A fixed internal gear serves both stages of a planetary wheel drive, 160 a year, four in each robot. It stands on the flat end of a spindle, z 0, which is 150 mm across and can be tapped. Going outward from there, three planets 16 mm wide run from z 1 to 17 and three more, 22 mm wide, from z 35 to 57. All have 36 teeth of module 1.25 on a 67.5 mm circle.

At peak the outer planets press on the ring with 3.2 kN each, and it must hold 632 N m in all. The wheel bearing's inner ring sits on the spindle 3 mm behind its end face, and must be clamped through a 0.5 mm shim. A hub turns round the gear: its bore is 178 mm up to z 3, narrows to 154 mm by z 15, and stays so to the hub's floor at z 58, which turns too. It runs in grease.

Planets of 36 teeth on that circle need a ring of 90. One set of teeth runs through the whole 57 mm, so a single broaching cut serves both stages and they can't be out of line. The blank is turned from hollow 42CrMo4 bar at 30 HRC, which saves most of the boring and needs no hardening.

Twelve M6 screws on a 134 mm circle hold it. At about 9 kN each and a friction of 0.15 they resist 12 × 9 × 0.15 × 0.067 = 1.1 kN m, against 632 N m. Their heads are sunk by 8 mm. Two 10 mm holes between each pair of screws save weight and leave 4.2 mm under the tooth roots.

Outside it is 148 mm across, 3 mm clear of the hub, and widens to 160 mm at the spindle. There a short lip centres it on the spindle's 150 mm and presses on the bearing's shim, with 0.04 mm of nip.

CAD program (CadQuery, mm):

```python
"""Ring gear. The spindle's end face, z 0 in the brief, lies at z 24 here, and outward is toward -z."""

import math
import cadquery as cq

FIT = 0.06
HUB_MODULE = 1.25
RING_TEETH = 90
NARROW_WIDTH = 16
PLANET_WIDTH = 22
SPIDER_T = 10
CHEEK = (27, 98, 5)
THRUST_WASHER = (16, 29, 1)
SPINDLE_ZS = (24, 120)
HUB_BEARING = (150, 190, 46)
HUB_BEARING_Z = 27
STAGE_1_Z = SPINDLE_ZS[0] - 1 - NARROW_WIDTH
SPIDER_Z = STAGE_1_Z - THRUST_WASHER[2] - SPIDER_T
STAGE_2_Z = SPIDER_Z - 1 - CHEEK[2] - THRUST_WASHER[2] - PLANET_WIDTH
RING_PCD = 134
RING_D = 160
HUB_SPLIT = 21
HUB_SHIM, NIP = 0.5, 0.04  # a shim at each ring of the wheel bearing is peeled until the screws nip the ring
CLEAR = {3: 3.4, 4: 4.5, 5: 5.5, 6: 6.6, 8: 9, 10: 11, 12: 13.5}


def tooth_flank(module, teeth, backlash, tip=1.0, root=1.25, steps=2):
    """Radius and half angle of a 20 degree involute tooth, from its root to its tip."""
    pitch_r = module * teeth / 2
    pressure = math.radians(20)
    base_r, root_r, tip_r = pitch_r * math.cos(pressure), pitch_r - root * module, pitch_r + tip * module
    involute = lambda a: math.tan(a) - a
    half = lambda r: math.degrees(math.pi / teeth / 2 - backlash / pitch_r / 2 + involute(pressure) - involute(math.acos(base_r / r)))
    radii = [root_r + (tip_r - root_r) * k / steps for k in range(steps + 1)]
    return [(r, half(r)) for r in radii]


def gear_outline(plane, module, teeth, backlash, turn=0, **form):
    """Involute teeth, the first of them turned from +x."""
    flank, pitch = tooth_flank(module, teeth, backlash, **form), 360 / teeth
    (root_r, root_a), _, (tip_r, _) = flank
    spot = lambda r, angle: (r * math.cos(math.radians(angle)), r * math.sin(math.radians(angle)))
    wire = plane.moveTo(*spot(root_r, turn - root_a))
    for middle in (turn + k * pitch for k in range(teeth)):
        rise, fall = ([spot(r, middle + side * a) for r, a in flank] for side in (-1, 1))
        wire = (
            wire.threePointArc(rise[1], rise[2])
            .threePointArc(spot(tip_r, middle), fall[2])
            .threePointArc(fall[1], fall[0])
            .threePointArc(spot(root_r, middle + pitch / 2), spot(root_r, middle + pitch - root_a))
        )
    return wire.close()


def backlash(module):
    return 0.08 * module


RING_GAPS = dict(module=HUB_MODULE, teeth=RING_TEETH, backlash=-backlash(HUB_MODULE), tip=1.25, root=0.9)
SHIM_Z = HUB_BEARING_Z - HUB_SHIM + NIP
RING_GEAR = [(0, STAGE_2_Z), (RING_D - 12, STAGE_2_Z), (RING_D - 12, HUB_SPLIT - 9), (RING_D, HUB_SPLIT - 3), (RING_D, SHIM_Z),
             (HUB_BEARING[0] + FIT, SHIM_Z), (HUB_BEARING[0] + FIT, SPINDLE_ZS[0]), (0, SPINDLE_ZS[0])]
RING_SEAT = 8

blank = (
    cq.Workplane("XZ")
    .polyline([(d / 2, z) for d, z in RING_GEAR])
    .close()
    .revolve(360, (0, 0, 0), (0, 1, 0))
    .faces("<Z").edges().chamfer(1)
    .faces(">Z").edges().chamfer(0.5)
)

gaps = gear_outline(
    cq.Workplane("XY", origin=(0, 0, STAGE_2_Z)), turn=180 / RING_TEETH, **RING_GAPS
).extrude(SPINDLE_ZS[0] - STAGE_2_Z)

result = (
    blank.cut(gaps)
    .faces("<Z").workplane(origin=(0, 0, STAGE_2_Z))
    .polarArray(RING_PCD / 2, 0, 360, 12)
    .cboreHole(CLEAR[6], 11, RING_SEAT)
)

# those between the screws lighten it
for start in (10, 20):
    result = (
        result.faces("<Z").workplane(origin=(0, 0, STAGE_2_Z))
        .polarArray(RING_PCD / 2, start, 360, 12)
        .hole(10)
    )
```
